- Ties a UV tower's lamp tubes together; bears its head and a hanging cabinet, about 15 kg.
- Datum: tower axis.
- Sixteen tubes, radius 226, at 12.75°, 34.25°, 55.75°, 77.25° in each quadrant. From each tube axis, x outward: M5 threads (−8, ±27); lamp socket, 32 mm body, (12, 0), M3 screws (12, ±22).
- Posts: M6, radius 212, every 90°.
- Above, per tube angle: housing of 54 mm radius about radius 245, M4 threads at (267.3, ±41.9) from the tower axis. Pillars: M4, radius 264, every 90°.
- Cabinet 262 × 134 mm drops through; its 300 mm wide front edge at y = −67; lid screws M4 (±142, −47), (±142, 68).
- Receiver M4 (±44, −135); M20 gland (−168, 0); 16 mm grommet (168, 0); earth screws M4 (−170, −85), (−130, −120), (168, −55).
- 100 yearly.

This is a flat plate with many holes, so it is laser-cut. I choose 4 mm 5052-H32: thick enough for M4 threads and for flush countersinks, with no nuts to hold inside the head.

The outline follows the housings, sixteen lobes of 54 mm radius on a disc of 273 mm radius, so no ledge shows below them. Both faces' edges are broken 0.5 mm for hands, leads and the powder coat.

The opening is 266 × 137 mm, which gives the cabinet about 2 mm at each side. A slot of 306 × 5 mm along its front edge lets the 300 mm wide front edge pass, so the lid rests close behind its bend.

Socket holes are 34 mm for the 32 mm bodies. Screws into plugs and posts pass through clearance holes, so the ring can be squared before it is tightened. Housings and pillars are screwed from below through 9 mm countersinks. These stay free of paint, as do the earth spots, so that the metal above is earthed.

The part in FreeCAD (millimetres):

```python
"""Carrier."""

import math
import FreeCAD as App
import Part
from FreeCAD import Vector

CLEAR = {3: 3.4, 4: 4.5, 5: 5.5, 6: 6.6, 8: 9}  # clearance holes
RING_R = 226
TUBE_STEP = 21.5
QUARTERS = [0, 90, 180, 270]
QUADRANT = [45 + (j - 1.5) * TUBE_STEP for j in range(4)]
TUBE_ANGLES = [q + a for q in QUARTERS for a in QUADRANT]
GLAND_HOLE = 20.5
HEAD_GLAND_AT = (-168, 0)
CARRIER_T = 4
CARRIER_R = 273  # between the lobes
CARRIER_EDGE = 0.5  # on both faces, for hands, leads and the powder coat
CARRIER_SINK = 9  # for the housings' flush screws; left bare of powder, so that these earth the housings and pillars
LOBE_AT = 245
LOBE_R = 54
PORT_R = 47.5  # screw ports about the lobe's centre
PORT_ANGLE = 62
PORTS = [(LOBE_AT + PORT_R * math.cos(math.radians(PORT_ANGLE)), s * PORT_R * math.sin(math.radians(PORT_ANGLE))) for s in (-1, 1)]
PILLAR_AT = 264
PLUG_SCREWS = [(-8, -27), (-8, 27)]
LAMP_X = 12
SOCKET_SCREWS = [(LAMP_X, -22), (LAMP_X, 22)]
SOCKET_HOLE = 34
SOCKET_SCREW_HOLE = 4  # the smallest that the laser cuts in the carrier
POST_DEPTH = 20
POST_FACE = 222
POST_AT = POST_FACE - POST_DEPTH / 2
CABINET_D = 134
LID_W = 300
LID_SCREWS = [(x, z) for x in (-142, 142) for z in (20, 135)]
OPENING = (266, 137)
OPENING_R = 3
OPENING_SLOT = (LID_W + 6, 5)  # along its front edge, for the cabinet's wide front edge
CARRIER_EARTHS = [(-170, -85), (-130, -120), (168, -55)]  # from the mains cord; to the cabinet and the tower's base
EARTH_PASS = (168, 0)
EARTH_PASS_D = 16
RECEIVER_AT = (0, -135)
RECEIVER_HOLES = 88


def turned(angle, x, y=0):
    """The point (x, y) turned about the tower's axis."""
    c, s = math.cos(math.radians(angle)), math.sin(math.radians(angle))
    return x * c - y * s, x * s + y * c


def in_plan(x, z):
    """Where a point of the cabinet's lid, z behind the cabinet's front face, lies in the tower's plan."""
    return -x, z - CABINET_D / 2


LAMP_CENTRES = [turned(a, RING_R + LAMP_X) for a in TUBE_ANGLES]
PLUG_HOLES, SOCKET_HOLES = ([turned(a, RING_R + x, y) for a in TUBE_ANGLES for x, y in screws] for screws in (PLUG_SCREWS, SOCKET_SCREWS))
POST_HOLES = [turned(q, POST_AT) for q in QUARTERS]
PORT_HOLES = [turned(a, *p) for a in TUBE_ANGLES for p in PORTS]
PILLAR_HOLES = [turned(q, PILLAR_AT) for q in QUARTERS]
LID_HOLES = [in_plan(*p) for p in LID_SCREWS]
RECEIVER_SCREWS = [(RECEIVER_AT[0] + s * RECEIVER_HOLES / 2, RECEIVER_AT[1]) for s in (-1, 1)]
CARRIER_TAPS = LID_HOLES + RECEIVER_SCREWS + CARRIER_EARTHS


def carrier_outline():
    up = Vector(0, 0, 1)
    # where a lobe meets the round edge: half its angle about the tower's axis, and about the lobe's centre
    half = math.acos((CARRIER_R**2 + LOBE_AT**2 - LOBE_R**2) / (2 * CARRIER_R * LOBE_AT))
    lobe_half = math.degrees(math.atan2(CARRIER_R * math.sin(half), CARRIER_R * math.cos(half) - LOBE_AT))
    half = math.degrees(half)
    edges = []
    for a, following in zip(TUBE_ANGLES, TUBE_ANGLES[1:] + [TUBE_ANGLES[0] + 360]):
        edges.append(Part.makeCircle(LOBE_R, Vector(*turned(a, LOBE_AT), 0), up, a - lobe_half, a + lobe_half))
        edges.append(Part.makeCircle(CARRIER_R, Vector(0, 0, 0), up, a + half, following - half))
    return Part.Face(Part.Wire(edges))


def carrier_opening():
    x, y = OPENING[0] / 2, OPENING[1] / 2
    r = OPENING_R
    k = r * (1 - math.sqrt(0.5))  # from a corner to the middle of its arc, along x and y
    slot_r = OPENING_SLOT[1] / 2
    end = OPENING_SLOT[0] / 2 - slot_r
    back = OPENING_SLOT[1] - y  # the slot's back edge

    def line(a, b):
        return Part.LineSegment(Vector(*a, 0), Vector(*b, 0)).toShape()

    def arc(a, b, c):
        return Part.Arc(Vector(*a, 0), Vector(*b, 0), Vector(*c, 0)).toShape()

    return Part.Face(Part.Wire([
        line((-end, -y), (end, -y)),
        arc((end, -y), (end + slot_r, slot_r - y), (end, back)),
        line((end, back), (x + r, back)),
        arc((x + r, back), (x + k, back + k), (x, back + r)),
        line((x, back + r), (x, y - r)),
        arc((x, y - r), (x - k, y - k), (x - r, y)),
        line((x - r, y), (r - x, y)),
        arc((r - x, y), (k - x, y - k), (-x, y - r)),
        line((-x, y - r), (-x, back + r)),
        arc((-x, back + r), (-x - k, back + k), (-x - r, back)),
        line((-x - r, back), (-end, back)),
        arc((-end, back), (-end - slot_r, slot_r - y), (-end, -y)),
    ]))


def holes(d, places):
    """Cutters for through holes."""
    return [Part.makeCylinder(d / 2, CARRIER_T + 2, Vector(x, y, -1)) for x, y in places]


carrier = carrier_outline().extrude(Vector(0, 0, CARRIER_T))
opening = carrier_opening().extrude(Vector(0, 0, CARRIER_T + 2))
opening.translate(Vector(0, 0, -1))
carrier = carrier.cut([opening] + holes(SOCKET_HOLE, LAMP_CENTRES) + holes(GLAND_HOLE, [HEAD_GLAND_AT]) + holes(EARTH_PASS_D, [EARTH_PASS]))

# all edges of the two flat faces
carrier = carrier.makeChamfer(CARRIER_EDGE, [e for e in carrier.Edges if e.BoundBox.ZLength < CARRIER_T / 2])

cutters = []
for d, places in ((SOCKET_SCREW_HOLE, SOCKET_HOLES), (CLEAR[5], PLUG_HOLES), (CLEAR[6], POST_HOLES), (4, CARRIER_TAPS), (CLEAR[4], PORT_HOLES + PILLAR_HOLES)):
    cutters += holes(d, places)
carrier = carrier.cut(cutters)

# 90 degree countersinks, from below
carrier = carrier.cut([Part.makeCone(CARRIER_SINK / 2, 0, CARRIER_SINK / 2, Vector(x, y, 0)) for x, y in PORT_HOLES + PILLAR_HOLES])

result = carrier
Part.show(result)
```
